A robot arm that stacks cartons stands on this column, which joins a floor plate to a round top plate 660 mm above it, each held by four M12 screws on a 45 mm square centred on the column, reaching 23 mm into the lower end and 20 mm into the upper. In work the arm puts up to 330 N m of bending and 330 N m of twist into the top, which may lower a load 1.3 m out by no more than 2 mm, and a power cut briefly bends the column with 580 N m. Users hang sensors and cable clips on all four sides with standard nuts for 10 mm slots, indoors, the section must stay within 120 mm square, and 4,000 columns are needed a year.

Slots on four sides, the same section all the way up and 4,000 pieces a year point to an extrusion, in 6063-T6, sawn to 660 mm.

Sag sets the size. A 90 mm square with its slots and hollows has a second moment of about 2.5 x 10⁶ mm⁴. At 330 N m the top tilts 1.25 mrad, which is 1.6 mm at 1.3 m. Even at 580 N m the stress stays below 15 MPa.

Each side has two 10 mm slots, 45 mm apart, widening to 20 mm behind a 6 mm lip that holds the nuts. The hollow in the middle saves weight where the metal does little for stiffness.

Four 10 mm bores run the full length on the 45 mm square. At each end they only need opening to 10.25 mm and tapping M12, with 27.5 mm of thread. Across the corners, 580 N m pulls one screw with at most 9.1 kN.

The model, in CadQuery:

```python
"""Column."""

import cadquery as cq

PITCH = {2: 0.4, 3: 0.5, 4: 0.7, 5: 0.8, 6: 1, 8: 1.25, 12: 1.75}
COLUMN, COLUMN_PITCH, COLUMN_SLOT, COLUMN_SCREW = 90, 45, 10, 12
COLUMN_LENGTH = 660


def tapped(m, engaged):
    """The metal that a tapped hole takes away, entering against z at the origin."""
    p = PITCH[m]
    d, depth, tap_depth = m - p, engaged + 4 * p, engaged + 2 * p
    return (
        cq.Workplane("XZ")
        .polyline([
            (0, 0.3), (m / 2, 0.3), (m / 2, -tap_depth), (d / 2, -tap_depth),
            (d / 2, -depth), (0, -depth - 0.3 * d),
        ])
        .close()
        .revolve(360, (0, 0), (0, 1))
    )


def column_profile():
    """A 90 x 90 profile with two 10 mm slots a side."""
    face, half = COLUMN / 2, COLUMN_SLOT / 2
    side = [(face + 1, half), (face - 6, half), (face - 6, 10), (face - 9, 10), (face - 14, half)]
    slot = (
        cq.Workplane("XY")
        .polyline(side + [(x, -y) for x, y in side[::-1]])
        .close()
        .extrude(COLUMN_LENGTH)
    )
    profile = cq.Workplane("XY").rect(COLUMN, COLUMN).extrude(COLUMN_LENGTH).edges("|Z").fillet(3)
    for a in (0, 90, 180, 270):
        for y in (-COLUMN_PITCH / 2, COLUMN_PITCH / 2):
            profile = profile.cut(slot.translate((0, y, 0)).rotate((0, 0, 0), (0, 0, 1), a))

    # the voids
    centre = cq.Workplane("XY").rect(32, 32).extrude(COLUMN_LENGTH).edges("|Z").fillet(4)
    sides = (
        cq.Workplane("XY")
        .polarArray(30.5, 0, 360, 4)
        .rect(23, 19)
        .extrude(COLUMN_LENGTH)
        .edges("|Z")
        .fillet(2)
    )
    corners = (
        cq.Workplane("XY")
        .rarray(77, 77, 2, 2)
        .rect(7, 7)
        .extrude(COLUMN_LENGTH)
        .edges("|Z")
        .fillet(1.5)
    )
    bores = cq.Workplane("XY").rarray(COLUMN_PITCH, COLUMN_PITCH, 2, 2).circle(5).extrude(COLUMN_LENGTH)
    return profile.cut(centre).cut(sides).cut(corners).cut(bores)


column = column_profile()
drill = tapped(COLUMN_SCREW, 24)
for x in (-COLUMN_PITCH / 2, COLUMN_PITCH / 2):
    for y in (-COLUMN_PITCH / 2, COLUMN_PITCH / 2):
        column = column.cut(drill.translate((x, y, COLUMN_LENGTH)))
        column = column.cut(drill.rotate((0, 0, 0), (1, 0, 0), 180).translate((x, y, 0)))

result = column
```
